In a two-armed robot's torso the shoulders are carried by two upright plates, each 10 mm thick, with their middles 43 mm to each side of the centre line; their tops are flat for 26 mm ahead of and behind the shoulder axis and must be tied together, because an arm can twist its plate about the upright axis with 57 N m. The tie also carries the neck, a post 44 mm across with a 20 mm cable bore and M4 threads on a 32 mm circle at 45°, standing 14 mm ahead of the shoulder axis, and an upper shell with two screw bosses 62 mm out and 44 mm ahead. It sits dry inside the torso, and 30 are built a year.

Everything it joins is flat, so a flat plate does: 8 mm 6061-T6, cut by laser.

The twist is the real load, and screws in clearance holes would slip under it. Two 5 mm dowels go into each upright, 42 mm apart, which is about as far as the 52 mm flat allows. Each takes 57 N m / 42 mm = 1.4 kN and presses on the plate with 1360 / (5 × 7) = 39 MPa. Their holes are reamed through plate and uprights together, 0.02 mm under the dowels' size so that the uprights grip them; the plate's are then opened to 5.02 mm, so that it slips on. The set stays matched. Two M4 screws a side, between the dowels, only clamp.

The outline follows the holes. It is 140 mm wide in front, which leaves 8 mm beyond the middles of the shell's bosses, and narrows to 104 mm behind, where only the uprights need it. A 20 mm hole continues the post's cable bore, with four 4.5 mm holes round it for screws from below. The corners have a radius of 8 mm.

CAD program (OpenSCAD, mm):

```openscad
// Collar plate.

$fn = 96;

CLEARANCE_M4 = 4.5;  // ISO 273 medium
TAPPING_CLEAR = 3.4;
CLOSE = 0.02;  // play of what is centred, and of dowels; their grip too
CHEEK_X = 38;
CHEEK_T = 10;
CHEEK_TOP = 56;
COLLAR = [140, -36, 54, 8];  // collar plate: width, back, front, thickness
COLLAR_SCREWS = [0, 10];
YOKE_SCREW = [62, 44];
COLLAR_DOWEL = 5;  // diameter
COLLAR_DOWELS = 42;  // two in each cheek take its twist, 1.4 kN each at a shoulder's peak: apart
NECK_AT = 14;
NECK_POST = 20;  // bore for the neck post
NECK_CIRCLE = 32;

CHEEK_MID = CHEEK_X + CHEEK_T / 2;
SIDES = [1, -1];

width = COLLAR[0];
back = COLLAR[1];
front = COLLAR[2];
thick = COLLAR[3];
corner = 8;
eps = 0.01;

module outline() {
    offset(r = corner) offset(delta = -corner)
        polygon([
            [-width / 2, front],
            [-width / 2, 30],
            [-CHEEK_X - CHEEK_T - 4, back],
            [CHEEK_X + CHEEK_T + 4, back],
            [width / 2, 30],
            [width / 2, front]
        ]);
}

// A hole through the plate.
module bore(at, diameter) {
    translate([at[0], at[1], -eps])
        cylinder(d = diameter, h = thick + 2 * eps);
}

translate([0, 0, CHEEK_TOP])
difference() {
    linear_extrude(height = thick) outline();

    // neck post and its screws
    bore([0, NECK_AT], NECK_POST);
    for (k = [0:3])
        let (angle = 45 + 90 * k)
            bore([NECK_CIRCLE / 2 * cos(angle), NECK_AT + NECK_CIRCLE / 2 * sin(angle)], CLEARANCE_M4);

    // screws and dowels into the cheeks
    for (x = [CHEEK_MID, -CHEEK_MID]) {
        for (y = COLLAR_SCREWS)
            bore([x, y], CLEARANCE_M4);
        for (s = SIDES)
            bore([x, s * COLLAR_DOWELS / 2], COLLAR_DOWEL + CLOSE);
    }

    // yoke screws
    for (s = SIDES)
        bore([s * YOKE_SCREW[0], YOKE_SCREW[1]], TAPPING_CLEAR);
}
```
